A scanner's swinging arm hangs on this hollow shaft. Positions in mm run rearward from the bearing's arm-side face.

- Roller bearing: inner ring bore 80, outside 122.5, 0 to 22, with ten M5 threads on 97 from 18°. The outer ring is fixed.
- Worm wheel: bore 55, seated at 85; eight M5 screws and two 6 mm pins share ten places on 67, pins at 0° and 180°.
- Lip seal for a 55 shaft, 129 to 137.
- Encoder ring, bore 50, against a stop at 140; then a cam and a slip ring on the same diameter, to 213.
- Arm joint at -16: M8 screws at (±58, ±27), 8 mm dowels at (±64, 0), a 70 centring bore.
- Three cables pass inside, the largest 4.5 mm.
- Peak torque 180 N m, tipping moment 95 N m.
- Five a year.

One turned C45 piece keeps bearing, wheel, seal and encoder on a common axis. Its diameters fall toward the rear, so each item slides on in turn: 80 mm for the bearing, 78 to the wheel's shoulder, 55 through wheel and seal, then 50. The seal's lip, about 53.5 mm across when free, must climb from 50 to 55. A 0.5 mm chamfer would meet it at 54 and cut it, so a smooth cone, greased for fitting, opens it from 52 to 55 between 140 and 137, just behind the seal. Seals of this size usually get about 2 mm a side. The cone has 1.5, which still starts some 0.7 mm inside the free lip, and the other 1 mm of the step stays flat as the encoder ring's stop.

The arm bolts to a 148 mm flange, 15 mm thick. A 112 mm land, 1 mm high, lets it touch the inner ring alone, and the flange clears the fixed ring by that 1 mm. The ring's screw heads are sunk in the flange under the arm. A 69.96 mm spigot centres the arm.

The wheel is screwed and pinned to the shoulder, since a key could rattle as the arm's weight reverses. If the screws slipped, each pin would take 180 / 0.067 = 2.7 kN, 95 MPa in shear. A 40 mm bore passes the cables. The 78/40 mm tube sees about 2 MPa in torsion. The hub is blackened.

The model, in FreeCAD:

```python
"""Elevation hub. z runs rearward; the bearing's arm-side face, the brief's zero, lies at z = -18."""

import FreeCAD as App
import Part
from FreeCAD import Vector
from math import asin, cos, degrees, pi, radians, sin

UP, DOWN = Vector(0, 0, 1), Vector(0, 0, -1)


def polar(r, angle):
    return r * cos(radians(angle)), r * sin(radians(angle))


def bolt_circle(d, count, start=0):
    return [polar(d / 2, start + 360 * k / count) for k in range(count)]


def corners(a, b, about=(0, 0)):
    return [(about[0] + i * a, about[1] + j * b) for i in (-1, 1) for j in (-1, 1)]


def both_sides(*points):
    return [(side * a, b) for a, b in points for side in (-1, 1)]


PITCH = {2.5: 0.45, 3: 0.5, 4: 0.7, 5: 0.8, 6: 1, 8: 1.25, 10: 1.5, 12: 1.75}
TAP_DRILL = {3: 2.5, 4: 3.3, 5: 4.2, 6: 5, 8: 6.8, 10: 8.5, 12: 10.2}
CLEAR = {2.5: 2.9, 3: 3.4, 4: 4.5, 5: 5.5, 6: 6.6, 8: 9, 10: 11, 12: 13.5}
HEAD = {2.5: 4.5, 3: 5.5, 4: 7, 5: 8.5, 6: 10, 8: 13, 10: 16, 12: 18}
LEAD_IN, DOWEL_PIN = 0.5, (6, 18)  # the worm wheel's pins, ISO 2338: diameter and length
PILOT_PLAY = 0.04
WORM_MODULE = 2
WORM_PITCH_D = 27
WORM_ANGLE = degrees(asin(WORM_MODULE / WORM_PITCH_D))
WORM_LEAD = pi * WORM_MODULE / cos(radians(WORM_ANGLE))
WHEEL_T = 18
EL_WHEEL_TEETH = 68
EL_CENTRES = round((WORM_PITCH_D + EL_WHEEL_TEETH * WORM_LEAD / pi) / 2, 2)
RING_SEAT = 4
HEAD_WORM = (EL_CENTRES, 76)
RING = (80, 165, 22)  # RU124 crossed-roller ring
RING_INNER = bolt_circle(97, 10, 18)
HUB_D, HUB_FLANGE_Z, HUB_PILOT, HUB_BORE, HUB_STEM, HUB_END = 148, (-34, -19), 70, 40, 50, 195
EL_WHEEL_BORE = 55
EL_WHEEL_Z = HEAD_WORM[1] - WHEEL_T / 2
EL_WHEEL_PINS, EL_WHEEL_SCREWS = bolt_circle(67, 2), [point for k, point in enumerate(bolt_circle(67, 10)) if k % 5]
ARM_SCREWS, ARM_DOWELS = corners(58, 27), both_sides((64, 0))
ENCODER_Z = 122
SEAL_LEAD = (52, 3)  # the cone that opens the seal's lip: its small end and its length, which ends at the seal


def spots(points, level, way=UP):
    """Places on the face at that level, each with the way the face looks."""
    return [(Vector(x, y, level), way) for x, y in points]


def drill(body, places, d, depth):
    return body.cut([Part.makeCylinder(d / 2, depth, point, way * -1) for point, way in places])


def tap(body, places, m, depth):
    """Blind threads, with the tap drill's run-out under them."""
    body = drill(body, places, m, depth)
    return drill(body, places, TAP_DRILL[m], depth + 3 * PITCH[m])


def cone(body, places, d, mouth):
    return body.cut([Part.makeCone(mouth / 2, d / 2, (mouth - d) / 2, point, way * -1) for point, way in places])


def seat(body, places, d, depth):
    """Bores that fit, with a lead-in."""
    body = drill(body, places, d, depth)
    return cone(body, places, d, d + 2 * LEAD_IN)


def counterbore(body, places, m, depth):
    body = drill(body, places, CLEAR[m], depth)
    return drill(body, places, HEAD[m] + 1, m + 0.5)


def revolved(points):
    """A full turn about z of a section given by radius and z."""
    section = [Vector(r, 0, z) for r, z in points]
    face = Part.Face(Part.makePolygon(section + section[:1]))
    return face.revolve(Vector(0, 0, 0), Vector(0, 0, 1), 360)


def steps_profile(start, steps, side, edge):
    """One side of a turned section, with every standing corner chamfered."""
    points = []
    for k, (d, end) in enumerate(steps):
        r = d / 2
        before = k == 0 or side * (d - steps[k - 1][0]) > 2.5 * edge
        after = k == len(steps) - 1 or side * (d - steps[k + 1][0]) > 2.5 * edge
        points += [(r - side * edge, start), (r, start + edge)] if before else [(r, start)]
        points += [(r, end - edge), (r - side * edge, end)] if after else [(r, end)]
        start = end
    return points


def turned(start, steps, bore, edge=LEAD_IN):
    """A body of revolution from z = start; steps are (diameter, z where it ends)."""
    end = steps[-1][1]
    inside = steps_profile(start, [(bore, end)], -1, edge)
    return revolved(steps_profile(start, steps, 1, edge) + inside[::-1])


def make_elevation_hub():
    front, rear = HUB_FLANGE_Z
    hub = turned(front - 3, [(HUB_PILOT - PILOT_PLAY, front), (HUB_D, rear), (112, RING_SEAT - RING[2]), (RING[0] - 0.02, RING_SEAT), (RING[0] - 2, EL_WHEEL_Z),
                             (EL_WHEEL_BORE - 0.02, ENCODER_Z), (HUB_STEM - PILOT_PLAY, HUB_END)], HUB_BORE)
    lead = revolved([(SEAL_LEAD[0] / 2, ENCODER_Z), (EL_WHEEL_BORE / 2, ENCODER_Z - SEAL_LEAD[1]), (EL_WHEEL_BORE / 2, ENCODER_Z)])
    hub = hub.cut(lead)
    hub = tap(hub, spots(EL_WHEEL_SCREWS, EL_WHEEL_Z), 5, 12)
    hub = seat(hub, spots(EL_WHEEL_PINS, EL_WHEEL_Z), DOWEL_PIN[0], DOWEL_PIN[1] / 2 + 2)
    hub = counterbore(hub, spots(RING_INNER, front, DOWN), 5, rear - front + 1)
    hub = drill(hub, spots(ARM_SCREWS, front, DOWN), 8, rear - front)
    hub = seat(hub, spots(ARM_DOWELS, front, DOWN), 8, rear - front)
    return hub.removeSplitter()


result = make_elevation_hub()
Part.show(result)
```
